A refrigerator needs a white cover for the fittings above its door. Datum: cabinet front face, centreline and top; the cabinet is 597 mm wide.

- Lock keeper: −255 to −218.5 mm, 26 to 46 mm down, 11.2 mm proud.
- Lock tongue: comes in from the front at −209 mm, 36 mm down, to 3.3 mm from the face with its screw. It turns with 17 mm reach, from upright to the keeper.
- Hinge: plate from +228 to +292 mm, 20 to 45 mm down; its arm reaches forward to a pin at +283 mm.
- Cable: leaves the cabinet at +262 mm, 36 mm down, and enters the door.
- Door: rear face 17 mm forward, notched from +219 mm outward, between 10 and 46 mm down and to 57 mm forward.
- Fixing: 3.5 mm screws at ±155 mm, 24 mm down, hidden by a black strip 329.4 × 49 × 1.5 mm.
- Switch magnet, 10 × 3 mm: behind the front at −90 mm, 34 mm down.

Wiped with 70% ethanol. 12,000 a year.

One ABS moulding can follow all these depths, with walls of 2 mm, and at this volume it pays for its tool. It opens along the line of sight, so the outer walls have 1° of draft; edges where steel shuts on steel lean 3°.

The front stands 13.5 mm forward, which leaves 3.5 mm to the door. Only at the pocket's open edge does a wedge thicken it by 1 mm, which leaves 2.5 mm. It steps back to 8 mm at the ends.

On the left, a pocket 29 mm wide takes the turning tongue and is open toward the keeper, which stays hidden behind the wall. Its floor is 1.5 mm thick and clears the tongue's screw by 1.8 mm. The pocket's top lies 14 mm below the datum, under a 2 mm ceiling, and the space above that is hollow from behind. With the top only 5 mm down, 1 mm would remain between the ceiling and the outer wall, too little for the tool's steel; the plastic there would be solid and about 5 mm thick, which would leave a sink mark and slow the moulding. The tongue reaches up to 19 mm down and clears the ceiling by over 4 mm. On the right, a hood reaches 32 mm forward into the door's notch. It covers the cable and most of the hinge plate, with a slot in its front for the cable and a window beside it for the hinge arm.

The middle is recessed 1.5 mm, so the black strip lies flush over both screws. Their bosses are bored 8.5 mm to a 2 mm floor, which sinks the heads and keeps the plastic even.

The model, in build123d:

```python
"""Fascia. Covers the lock's keeper, and carries the black trim and the hood over hinge and cable.

The cabinet's front is y = 0, with forward toward -y; its middle is x = 0. Heights run up from the floor, and the cabinet's top is z = 819.
"""

from build123d import *

HALF = 298.5
TOP = 819
WALL = 2
INNER_R = 0.5 * WALL
SHUT_OFF = 3
FASCIA_Z, FASCIA_Y, FASCIA_END_Y, TRIM_HALF, TRIM_T = 770, -13.5, -8, 165, 1.5
FASCIA_SCREWS = [(-155, 795), (155, 795)]
KEEPER_XS, KEEPER_ZS, HOOD_XS, HOOD_ZS, HOOD_Y = (-218, -189), (772.5, 805), (224, 273), (776, 805), -32
NOTCH_Z = 773
UPPER_Z = 783
CONDUIT_X = 262


def both(half):
    """A symmetric outline from its right half."""
    return half + [(-p[0], *p[1:]) for p in reversed(half)]


def poly(points, r=0, grow=0):
    """A sketch from its corners; a third number is that corner's radius."""
    if sum(a[0] * b[1] - a[1] * b[0] for a, b in zip(points, points[1:] + points[:1])) < 0:
        points = points[::-1]
    with BuildSketch() as sketch:
        Polygon(*[p[:2] for p in points], align=None)
        for u, v, *own in points:
            if radius := own[0] if own else r:
                fillet(sketch.vertices().sort_by_distance((u, v, 0))[0], radius)
        if grow:
            offset(amount=grow, kind=Kind.INTERSECTION)
    return sketch.face()


def rect(u0, u1, v0, v1, r=0, grow=0):
    return poly([(u0 - grow, v0 - grow), (u1 + grow, v0 - grow), (u1 + grow, v1 + grow), (u0 - grow, v1 + grow)], r and r + grow)


def discs(d, places=((0, 0),)):
    return [Pos(u, v) * Face(Wire.make_circle(d / 2)) for u, v in places]


def prisms(axis, start, end, sketches, draft=0, r=0):
    """Sketches in the other two axes, extruded from start to end and narrowing by the draft; r rounds the end."""
    plane = {"x": Plane.YZ.offset(start), "y": Plane.XZ.offset(-start), "z": Plane.XY.offset(start)}[axis]
    run = (0, 0, abs(end - start))
    faces = sketches if isinstance(sketches, list) else [sketches]
    solids = [Solid.extrude_taper(f, run, draft) if draft else Solid.extrude(f, run) for f in faces]
    if r:
        solids = [s.fillet(r, s.faces().sort_by(Axis.Z)[-1].edges()) for s in solids]
    return [plane.location * (s if (end > start) != (axis == "y") else s.mirror(Plane.XY)) for s in solids]


def pad(*extrusion):
    add(prisms(*extrusion))


def cut(*extrusion):
    add(prisms(*extrusion), mode=Mode.SUBTRACT)


def trim(*extrusion):
    add(prisms(*extrusion), mode=Mode.INTERSECT)


def fascia_body(inset):
    z0, z1 = FASCIA_Z + inset, TOP - inset
    plan = both([(HALF - 0.4, 5), (HALF - 0.6, FASCIA_END_Y), (278, FASCIA_END_Y), (261, FASCIA_Y), (TRIM_HALF + 0.4 + 2 * inset, FASCIA_Y), (TRIM_HALF + 0.2, FASCIA_Y + TRIM_T)])
    with BuildPart() as hood:
        pad("y", 0, HOOD_Y, rect(0, HALF, *HOOD_ZS, grow=-inset), 1)
        trim("z", z0, z1, poly([(HOOD_XS[0] - 1, 5), (HOOD_XS[0], HOOD_Y, 14), (HOOD_XS[1], HOOD_Y), (HOOD_XS[1] + 1, 5)], grow=-inset))
    with BuildPart() as part:
        pad("y", 0, FASCIA_Y, rect(-HALF - 1, HALF + 1, z0, z1), 1)
        trim("z", z0, z1, poly(plan, grow=-inset))
        add(hood.part)
        if not inset:
            fillet(part.edges(Select.NEW), INNER_R)
    return part.part


def keeper_pocket():
    """Open on the left, toward the keeper."""
    with BuildPart() as part:
        pad("y", FASCIA_Y, -1.5, rect(*KEEPER_XS, *KEEPER_ZS), SHUT_OFF)
        fillet([e for e in part.edges() if e.center().X > KEEPER_XS[0] + 1 and e.center().Y > FASCIA_Y + 1], INNER_R)
    return [part.part]


def hinge_window():
    return prisms("y", HOOD_Y, FASCIA_END_Y + WALL, rect(HOOD_XS[1] - 3, HALF - 3, NOTCH_Z, HOOD_ZS[1] + 1, grow=0.8), SHUT_OFF)


x0, x1 = KEEPER_XS
with BuildPart() as part:
    add(fascia_body(0))
    add(fascia_body(WALL), mode=Mode.SUBTRACT)
    fillet([e for e in part.edges(Select.LAST) if e.center().Y < -1], INNER_R)
    pad("z", KEEPER_ZS[0] + 1, KEEPER_ZS[1] - 1, poly([(x0 - 16, FASCIA_Y), (x0, FASCIA_Y - 1), (x0, FASCIA_Y)]))
    pad("y", FASCIA_Y, 0, rect(x0, x1 + WALL, FASCIA_Z + 1, KEEPER_ZS[1] + WALL), SHUT_OFF)  # hollow above the pocket's ceiling
    fillet(part.edges(Select.NEW).filter_by_position(Axis.X, x1, 0), INNER_R / 2)
    add(keeper_pocket() + hinge_window(), mode=Mode.SUBTRACT)
    pad("y", FASCIA_Y + TRIM_T + 1, 0, discs(12, FASCIA_SCREWS), 1)
    fillet(part.edges(Select.LAST).group_by(Axis.Y)[0], INNER_R)
    cut("y", FASCIA_Y + TRIM_T, -WALL, discs(8.5, FASCIA_SCREWS), 1)
    cut("y", -WALL, 0, discs(4, FASCIA_SCREWS))
    cut("y", HOOD_Y, HOOD_Y + WALL, rect(CONDUIT_X - 8, HOOD_XS[1], UPPER_Z - 4, UPPER_Z + 6, 2))

result = part.part
```
